The camera column of an outdoor robot is an 80 mm square tube that needs a weatherproof cover in two halves, meeting at its middle plane; this is the front half, 150 a year. Heights run from the foot plate. At the seam, the other half is 132 mm wide and 132.5 high, with wings 282 wide between heights 54 and 101, a 3 mm wall and a lip 2.35 mm long. Welds stand out over the middle 50 mm of each tube face, at top and bottom. Four M6 nuts hang under a plate at height 133, on a 112 mm circle, one on each axis of the tube. Six M4 spacers from the other half end 66 mm ahead of the column's axis, at x = ±52 for heights 21 and 116, and x = ±127 for 78. A plug block reaches 64 mm ahead, and a battery is lifted past at 92.

ASA keeps its colour and toughness in sunlight without paint, and moulding gives the lapped seam and the close fit on the tube. At this volume the mould must stay simple, so everything opens along one line, away from the seam, with no slides.

The shell is 72 mm deep, which clears plug block and battery, with a 3 mm wall and 1° of draft. The way for the column is cut from floor and roof where the mould's halves shut on each other. Those faces lean 4° so that they part without scraping. The opening is snug only at the tube's corners. It stands 4.5 mm off along the welds, and the roof has notches for the nuts.

A rebate takes the other half's lip with 0.3 mm of play, so rain meets a step. Six recessed seats bear on the spacers' ends, so the screws pull against metal and the thin shell isn't bowed.

The model, in build123d:

```python
"""Front cover."""

from math import radians, tan
from build123d import *

UP = (0, 0, 1)
DOWN = (0, 0, -1)
BACK = (0, 1, 0)
FRONT = (0, -1, 0)
SIDES = (1, -1)
STANDING, HANGING = (Align.CENTER, Align.CENTER, Align.MIN), (Align.CENTER, Align.CENTER, Align.MAX)
PANEL_HOLE = 22.5
PEDESTAL_X, PEDESTAL_Y, PEDESTAL_H, COVER_T, COVER_DRAFT = 66, 72, 132.5, 3, 1
WING_X, WING_Z, WING_SWEEP = 141, (54, 101), 7
COLUMN = 80
SEAM_L = 50
SEAM_ROOM = 4.5
COVER_LIP = 2.5
LAP_PLAY = 0.3
COVER_STAY = 120
SHUT_OFF, NUT_ROOM, NUT_NOTCH = 4, 6.2, 7  # the window round the column leans so many degrees wherever the mould shuts on itself
COVER_SCREWS = [(s * x, z) for s in SIDES for x, z in ((52, 21), (52, 116), (127, 78))]
SONAR_X, SONAR_Z = (51, 104), 78
NECK_PCD = 112


def at(point, way=UP, x=None):
    """A place whose z points along way: out of the work, for a hole or a screw."""
    return Plane(point, x_dir=x, z_dir=way).location


def sunk(places, depth):
    return [p * Pos(0, 0, -depth) for p in places]


COVER_SEATS = [at((x, 2 * COVER_T - PEDESTAL_Y, z), FRONT) for x, z in COVER_SCREWS]
COVER_POSTS = sunk(COVER_SEATS, COVER_STAY)
WING_ROOT = PEDESTAL_X + 6
SWEEP = WING_SWEEP / (WING_X - WING_ROOT)
SONARS = [at((s * x, PEDESTAL_Y - k * SWEEP * (x - WING_ROOT), SONAR_Z), (s * k * SWEEP, 1, 0)) for s in SIDES for k, x in enumerate(SONAR_X)]


def mirrored(half):
    """A whole outline from its half at +x."""
    return [*half, *((-x, y) for x, y in reversed(half))]


def corners_at(sketch, *points):
    return [sketch.vertices().sort_by_distance((*p, 0))[0] for p in points]


def outline(plane, points, radius=0):
    """A polygon, its corners rounded."""
    with BuildSketch(plane) as sketch:
        Polygon(*points, align=None)
        if radius:
            fillet(sketch.vertices(), radius)
    return sketch.sketch


def turned(*steps):
    """The half section of a piece that is turned about z: corners as (diameter, z) or (diameter, z, chamfer)."""
    with BuildSketch(Plane.XZ) as sketch:
        Polygon(*[(d / 2, z) for d, z, *_ in steps], align=None)
        for d, z, *edge in steps:
            if edge:
                chamfer(corners_at(sketch, (d / 2, z)), edge[0])
    return sketch.sketch


def drill(places, d, depth):
    with Locations(places):
        Cylinder(d / 2, depth, align=HANGING, mode=Mode.SUBTRACT)


def cover_outline(way, inset, radius=0):
    """The cross-shaped section at the seam."""
    x, wing, low, high = PEDESTAL_X - inset, WING_X - inset, WING_Z[0] + inset, WING_Z[1] - inset
    cross = mirrored([(x, inset), (x, low), (wing, low), (wing, high), (x, high), (x, PEDESTAL_H - inset)])
    return outline(Plane((0, 0, 0), (-way, 0, 0), (0, way, 0)), cross, radius)


def cover_form(way, inset):
    """One half of the body, or of the room inside it, with draft from the seam."""
    deep = PEDESTAL_Y - inset
    with BuildPart() as form:
        extrude(cover_outline(way, inset), deep, taper=COVER_DRAFT)
        if way > 0:
            for s in SIDES:
                split(bisect_by=Plane((s * WING_ROOT, deep, 0), z_dir=(-s * SWEEP, -1, 0)))
        seam = form.faces().sort_by(Axis((0, 0, 0), (0, way, 0)))[0].edges()
        fillet([e for e in form.edges() if e not in seam and abs(abs(e.center().X) - WING_ROOT) > 0.1], 1.5 if inset else 3)
    return form.part


def cover_lap(way):
    """What the lip of the rear half encloses, or the rebate of the front one."""
    with BuildPart() as lap:
        extrude(cover_outline(-1, (COVER_T + way * LAP_PLAY) / 2, 2.2), COVER_LIP - way * LAP_PLAY / 2, taper=3 * COVER_DRAFT)
    return lap.part


def window_edge(x, near, far):
    """An edge of the column's window that ends at (x, far), and opens toward the seam."""
    return [(x + (far - near) * tan(radians(SHUT_OFF)), near), (x, far)]


def column_window(way, past=0):
    """The way through floor and roof, carried on so far past them: snug on the column's corners, clear of its welds and, in the roof, of the nuts under the plate."""
    side, seam, nut = COLUMN / 2, SEAM_L / 2 + 3, NECK_PCD / 2 + NUT_ROOM
    room = side + SEAM_ROOM
    corner = window_edge(room, -COVER_LIP, seam) + window_edge(side, seam, side) + window_edge(seam, side, room)
    notches = window_edge(nut, -COVER_LIP, NUT_NOTCH) + window_edge(NUT_NOTCH, NUT_NOTCH, nut)
    with BuildPart() as opening:
        for half, depth in ((corner, PEDESTAL_H + past), (notches, 2 * COVER_T)):
            extrude(outline(Plane.XY.offset(PEDESTAL_H + past), mirrored([(x, way * y) for x, y in half])), depth + past, DOWN)
    return opening.part


way = -1

# The crush ribs, 0.3 high, on which the cover grips the column aren't drawn
outside, room, opening, lap = cover_form(way, 0), cover_form(way, COVER_T), column_window(way), cover_lap(way)
with BuildPart() as cover:
    add(outside)
    add(lap, mode=Mode.ADD if way > 0 else Mode.SUBTRACT)
    add(room, mode=Mode.SUBTRACT)
    if way > 0:
        extrude(room.faces().sort_by(Axis.Y)[0], COVER_LIP, mode=Mode.SUBTRACT)
        root = COVER_POSTS[0].position.Y + 1 - PEDESTAL_Y
        post = revolve(turned((5, 0), (9, 0), (9.4, root), (4.6, root), (5, -8)), Axis.Z, mode=Mode.PRIVATE)
        add([(place * post) & outside for place in COVER_POSTS])
        drill([at(p.position + (0, 2, 0), BACK) for p in SONARS], PANEL_HOLE + 0.3, 3 * COVER_T)
    else:
        with Locations(COVER_SEATS):
            Cone(6, 7, 2 * COVER_T - 1, align=STANDING)
        with Locations(sunk(COVER_SEATS, -COVER_T)):
            Cone(4.2, 4.5, COVER_T, align=STANDING, mode=Mode.SUBTRACT)
        drill(sunk(COVER_SEATS, -COVER_T), 5, COVER_T)
    add(opening, mode=Mode.SUBTRACT)

result = cover.part
```
